At the back of a sliding fibre tray, a wall lets in four cables and also ends the tray's travel. The tray is 407 mm wide inside. From the rack unit's underside its floor is at height 2.8, and the housing's top is at 42.3. Cables enter through bought grommets for a 20 mm hole, at height 19, 100 and 165 mm either side of centre. Two hexagonal stops, 5.5 mm across flats, hang from the housing's top down to height 34.3, at 149.5 either side of centre. The wall must meet them with 90 N each, while anything ahead of it passes them. M3 screws arrive 10 mm inside the wall's outer face: through the floor at centre and ±120, and through each side at height 32. Coating adds 0.07 mm a face. Make 3,000 a year.

The wall needs flanges for its screws, and its top flange would strike the stops before the wall did. So I make a pan with 17 mm flanges and cut two gaps, 10 mm wide, through the top one. The gaps take 3 mm off the top, so the web there ends at height 37 and still overlaps each stop by 2.7 mm. The stops are about 6.4 mm wide, which leaves 1.8 on each side.

It is 1.2 mm DC01, punched, tapped, folded and powder coated. Open corners save welding. Five collars tapped M3 give 2.3 mm of thread.

The pan is 406.5 mm wide, leaving 0.24 a side for two coats and 0.1 of play. Cable holes are plain 20 mm circles, and the grommets guard the jackets from the edge. The 90 N contact should be tried on a sample.

The model, in CadQuery:

```python
"""Rear panel."""

import cadquery as cq

T = 1.2  # sheet; every bend has an inside radius of one thickness
RELIEF = 0.6  # how far a corner relief reaches past a bend
CORNER = 2 * T + RELIEF  # what a relief takes off the end of a flange
COAT = 0.07  # powder, a side
FIT = 0.1  # what is left beside a panel once it is coated
COLLAR = 1.1  # height of a collar tapped M3; with the sheet it gives 2.3 of thread, nearly a nut's
WIDTH = 438
WALL_X = WIDTH / 2
STOP_X = 149.5
STOP_GAP = 10  # they pass through gaps in its top flange
RAIL_DEEP = 12.7
RAIL_ROOM = 0.4  # for powder and bends; the slide takes up 0.8 over its thickness
RAIL_X = WALL_X - T
DRAWER_X = RAIL_X - RAIL_DEEP - RAIL_ROOM
UNDER, TOP = 1.6, 40  # heights of the tray's underside and its rim
FLOOR = UNDER + T
INSIDE_X = DRAWER_X - T
REAR_X = INSIDE_X - 2 * COAT - FIT
FLANGE = 17
PANEL_SCREW_IN, PANEL_SCREW_Z = 10, 32
REAR_FEET = [-120, 0, 120]
ENTRY_X, ENTRY_Z, ENTRY_D = [-165, -100, 100, 165], 19, 20
SIDES = (-1, 1)


def folded(channel, along):
    """Round the two bends of a square channel whose back lies on y = 0."""
    channel = channel.edges(along).edges(">>Y[1]").fillet(T)
    return channel.edges(along).edges("<Y").fillet(2 * T)


def collars(pan, face, spots, depth):
    """Collars tapped M3, which stand out of the sheet's far face."""
    places = face.pushPoints(spots)
    pan = pan.union(places.circle((3 + T) / 2).extrude(depth))
    return pan.cut(places.circle(3 / 2).extrude(depth))


def panel_pan(half, feet):
    """The shallow pan, before its gaps and cable holes; its outer face lies on y = 0."""
    long_flanges = (
        cq.Workplane("YZ")
        .polyline([
            (FLANGE, FLOOR), (0, FLOOR), (0, TOP), (FLANGE, TOP),
            (FLANGE, TOP - T), (T, TOP - T), (T, FLOOR + T), (FLANGE, FLOOR + T),
        ])
        .close()
        .extrude(half - CORNER, both=True)
    )
    end_flanges = (
        cq.Workplane("XY", origin=(0, 0, FLOOR + CORNER))
        .polyline([
            (-half, FLANGE), (-half, 0), (half, 0), (half, FLANGE),
            (half - T, FLANGE), (half - T, T), (T - half, T), (T - half, FLANGE),
        ])
        .close()
        .extrude(TOP - FLOOR - 2 * CORNER)
    )
    pan = folded(long_flanges, "|X").union(folded(end_flanges, "|Z"))
    for s in SIDES:
        face = cq.Workplane("YZ", origin=(s * half, 0, 0))
        pan = collars(pan, face, [(PANEL_SCREW_IN, PANEL_SCREW_Z)], -s * (T + COLLAR))
    underside = cq.Workplane("XY", origin=(0, 0, FLOOR))
    return collars(pan, underside, [(x, PANEL_SCREW_IN) for x in feet], T + COLLAR)


stop_gaps = (
    cq.Workplane("XY", origin=(0, 0, TOP))
    .pushPoints([(s * STOP_X, FLANGE / 2) for s in SIDES])
    .rect(STOP_GAP, FLANGE)
    .extrude(-CORNER)
)
entries = (
    cq.Workplane("XZ")
    .pushPoints([(x, ENTRY_Z) for x in ENTRY_X])
    .circle(ENTRY_D / 2)
    .extrude(-T)
)

result = panel_pan(REAR_X, REAR_FEET).cut(stop_gaps).cut(entries)
```
